This shaft takes the elbow's torque, up to 20 N m either way, from a gear cup to the drive hub. Distances run outward from the cup's bottom face; angles are seen from the hub.

- Cup, and motor casing behind it: 23 mm bore, free to −3.4. The casing has six M2.5 threads on a 33 mm circle, first at 15°.
- Housing: 44 mm bore, closed by a wall at 2.6.
- Ball bearing 25 × 32 × 4, from 2.6 to 6.6, put on from the hub's end.
- Hub: 22 mm square at −18°, corners cut at 25.3 mm diameter, from 6.6 to 13.7.
- Cap plate on the hub at 13.7: three M2.5 screws on a 17 mm circle, first at 15°.
- Tachometer, 13 × 8, from −3.4 to 4.6.
- Three 1 mm wires arrive at 9.3 mm radius, −45°, and leave sideways through the hub between 6.6 and 11.1.

Sweat reaches the outer end. 100 a year.

One turned piece of stainless 303 does it all, since its outer end meets sweat. It is turned from both sides, the square and slots are milled in one set-up, and the bearing's journal is ground.

The flange is 40 mm across and 2.1 mm thick, which leaves 0.5 mm to the housing wall, so the screw heads are countersunk. At 16.5 mm radius, 20 N m is 1,210 N, or about 200 N for each of six screws. A 22.98 mm pilot centres shaft, cup and casing. It ends at −3.2, 0.2 mm short of the casing's floor, and the tachometer's pocket is sunk to 4.8, which gives the tachometer 0.2 mm too: with no play, either could keep the flange from clamping the cup. A 27 mm shoulder sets the bearing.

The square is 21.96 mm, with its corners turned to 24.7 mm, so that the 25 mm bearing slides over them. The shaft ends at 13.4, 0.3 mm under the cap, so the cap clamps the hub.

Inside are a 13.1 mm pocket for the tachometer and a 4 mm slot for the wires, which opens sideways in the square. The slot's outer end lies at 10.7 mm radius, which leaves 1.8 mm under the journal and 0.8 mm in the pilot, and the wires still pass. Centred on the wires, it would reach 11.3 mm and leave only 0.2 mm in the pilot, which the cutter would tear.

The model, in build123d:

```python
"""Output shaft. Z runs outward, and the cup's bottom face lies at z = 19.4."""

import math
from build123d import *

CAVITY_END = 22
PILOT_D = 23
PILOT_PLAY = 0.02
OUTPUT_BEARING = (25, 32, 4)
FLANGE_D, FLANGE_FROM, FLANGE_TO, FLANGE_SCREW_R, FLANGE_SCREWS = 40, 19.4, 21.5, 16.5, 6
SQUARE, SQUARE_ROUND, SQUARE_FROM, SHAFT_END = 22, 24.7, 26, 32.8
TACH_D = 13
TACH_FROM = 16
TACH_TO = 24
TACH_PLAY = 0.2  # of pilot and tachometer, so that the flange clamps the cup
WIRE_ANGLE, WIRE_R, WIRE_SLOT = -45, 9.3, 4
SLOT_R = WIRE_R - 0.6  # centre of the slot's round end: leaves 0.8 in the pilot
CAP_SCREW_R = 8.5
CAP_SCREW_ANGLE = 15
KEY_ANGLE = -18
LOW = (Align.CENTER, Align.CENTER, Align.MIN)
HIGH = (Align.CENTER, Align.CENTER, Align.MAX)


def polar(r, angle):
    return r * math.cos(math.radians(angle)), r * math.sin(math.radians(angle))


def circle_of(r, count, first=0):
    return [polar(r, first + 360 / count * k) for k in range(count)]


def corners(profile):
    """(radius, z) corners of a profile given as (diameter, z) or (diameter, z, chamfer)."""
    points, out = [Vector(p[0] / 2, p[1]) for p in profile], []
    for k, (row, p) in enumerate(zip(profile, points)):
        near = (points[k - 1], points[(k + 1) % len(points)])
        out += [p + (q - p).normalized() * row[2] for q in near] if len(row) > 2 else [p]
    return [(p.X, p.Y) for p in out]


def half_section(profile):
    return Face(Wire.make_polygon([(r, 0, z) for r, z in corners(profile)]))


def bore(d, z0, z1, at=((0, 0),)):
    """Cuts round holes from z0 to z1."""
    with Locations(*[(x, y, min(z0, z1)) for x, y in at]):
        Cylinder(d / 2, abs(z1 - z0), align=LOW, mode=Mode.SUBTRACT)


def countersink(d, z, at, up=1):
    with Locations(*[Location((x, y, z), (0 if up > 0 else 180, 0, 0)) for x, y in at]):
        Cone(0, d / 2, d / 2, align=HIGH, mode=Mode.SUBTRACT)


FLANGE_SCREW_AT = circle_of(FLANGE_SCREW_R, FLANGE_SCREWS, 15)
CAP_SCREW_AT = circle_of(CAP_SCREW_R, 3, CAP_SCREW_ANGLE)
OUTPUT_SHAFT = [(TACH_D + 0.1, TACH_FROM + TACH_PLAY, 0.3), (PILOT_D - PILOT_PLAY, TACH_FROM + TACH_PLAY, 0.3), (PILOT_D - PILOT_PLAY, FLANGE_FROM), (FLANGE_D, FLANGE_FROM, 0.2), (FLANGE_D, FLANGE_TO, 0.2), (27, FLANGE_TO),
                (27, CAVITY_END), (OUTPUT_BEARING[0], CAVITY_END), (OUTPUT_BEARING[0], SQUARE_FROM), (SQUARE_ROUND, SQUARE_FROM + 0.3), (SQUARE_ROUND, SHAFT_END, 0.4), (8, SHAFT_END, 0.3), (8, TACH_TO + TACH_PLAY),
                (TACH_D + 0.1, TACH_TO + TACH_PLAY)]

with BuildPart() as part:
    revolve(half_section(OUTPUT_SHAFT), Axis.Z)
    with BuildSketch(Plane.XY.offset(SQUARE_FROM)):
        Circle(FLANGE_D / 2)
        Rectangle(SQUARE - 0.04, SQUARE - 0.04, rotation=KEY_ANGLE, mode=Mode.SUBTRACT)
    extrude(amount=SHAFT_END - SQUARE_FROM, mode=Mode.SUBTRACT)
    with BuildSketch(Plane.XY.offset(TACH_FROM)):
        SlotCenterPoint(polar(SLOT_R / 2, WIRE_ANGLE), polar(SLOT_R, WIRE_ANGLE), WIRE_SLOT)
    extrude(amount=SHAFT_END - TACH_FROM, mode=Mode.SUBTRACT)
    with BuildSketch(Plane.XY.offset(SQUARE_FROM + 0.5)):
        SlotCenterPoint(polar(SLOT_R + 2, WIRE_ANGLE), polar(SLOT_R + 4, WIRE_ANGLE), WIRE_SLOT)
    extrude(amount=SHAFT_END - SQUARE_FROM, mode=Mode.SUBTRACT)
    bore(2.9, FLANGE_FROM, FLANGE_TO, FLANGE_SCREW_AT)
    countersink(5.6, FLANGE_TO, FLANGE_SCREW_AT)
    bore(2.5, SHAFT_END - 6, SHAFT_END, CAP_SCREW_AT)

result = part.part
```
